Inside the lower end of a small oil damper, a ground 3 mm stainless rod needs a bearing that also ends the stroke. The datum is the floor of the damper's 8 mm bore: below it a 5.6 mm hole goes 3.9 mm deep and must keep 1.9 mm free at its bottom for an O-ring, and above it a spring of 7.6 mm outside and 6.7 mm inside diameter stands on the floor round the guide. At full stroke a clip 4.5 mm across on the rod must be stopped 10 mm above the floor, with up to 43 N, the robot's whole weight hanging on one damper. It runs in silicone oil, and 40 are needed a year.

Rod, spring and seal leave a narrow ring of space, and a stepped bush fills it. The upper part is 6.3 mm across, which leaves 0.2 mm all round inside the spring, and 10 mm tall, so that its top is the stop. The lower 2 mm are 5.64 mm across and press into the 5.6 mm hole, above the O-ring.

The stop load can't drive the bush out, because it pushes the shoulder onto the floor: 43 N on a ring from 5.6 to 6.1 mm, inside the bevelled edge, is 43 / 4.6 = 9.3 MPa. The bush guides the rod over 12 mm, four times its diameter, which keeps side loads from tilting it against the seal.

Phosphor bronze runs well against ground stainless steel in oil. The press seat and the 3.05 mm bore are cut in one chucking, so the rod stands true in its damper.

The part in FreeCAD (millimetres):

```python
"""Rod guide, drawn upside down: z = 0 is its top, the stop, and the shoulder at z = 10 lies on the floor of the damper's bore."""

import math
import FreeCAD as App
import Part
from FreeCAD import Vector

BURR = 0.1
EDGE = 0.3
PRESS = 0.04


def length(steps):
    return round(sum(step[1] for step in steps), 3)


ROD_D = 3
GUIDE, GUIDE_BORE = [(6.3, 10), (5.6 + PRESS, 2)], ROD_D + 0.05  # pressed in from the inside, over the seal; its top is the stop at full length


def corners(steps, inside=False, edge=EDGE):
    """(radius, z) along a stepped round. Standing corners and a bore's mouths get a lead-in; a thread relief gets a ramp on its thread's side."""
    way = 1 if inside else -1
    radii = [99 if inside else 0, *(d / 2 for d, _ in steps), 99 if inside else 0]
    points, z = [], 0
    for k, (_, long) in enumerate(steps, 1):
        r = radii[k]
        for end, side in ((z, -1), (z + long, 1)):
            other = radii[k + side]
            drop = way * (other - r)
            in_relief = not inside and r < min(radii[k - 1], radii[k + 1])
            by_relief = not inside and 0 < other < r < radii[k + 2 * side]
            if in_relief and other < radii[k - side]:
                pair = [(r, end - side * 1.5 * (other - r))]
            elif drop > 0 and r > 0 and not by_relief and (not inside or other == 99):
                c = min(edge, drop / 2, long / 4)
                pair = [(r, end - side * c), (r + way * c, end)][::side]
            else:
                pair = [(r, end)]
            points += [p for p in pair if not points or math.dist(p, points[-1]) > 1e-6]
        z += long
    return [(round(r, 4), round(z, 4)) for r, z in points]


def half_section(steps, bore=0, edge=EDGE):
    """Half the section of a turned piece; bore is a diameter, or a list of steps."""
    holes = bore if isinstance(bore, list) else [(bore, length(steps))]
    outline = corners(steps, False, edge) + corners(holes, True, edge)[::-1]
    points = [Vector(r, 0, z) for r, z in outline]
    return Part.Face(Part.makePolygon(points + points[:1]))


steps = GUIDE
bore = GUIDE_BORE
edge = BURR

part = half_section(steps, bore, edge).revolve(Vector(0, 0, 0), Vector(0, 0, 1), 360)

result = part
Part.show(result)
```
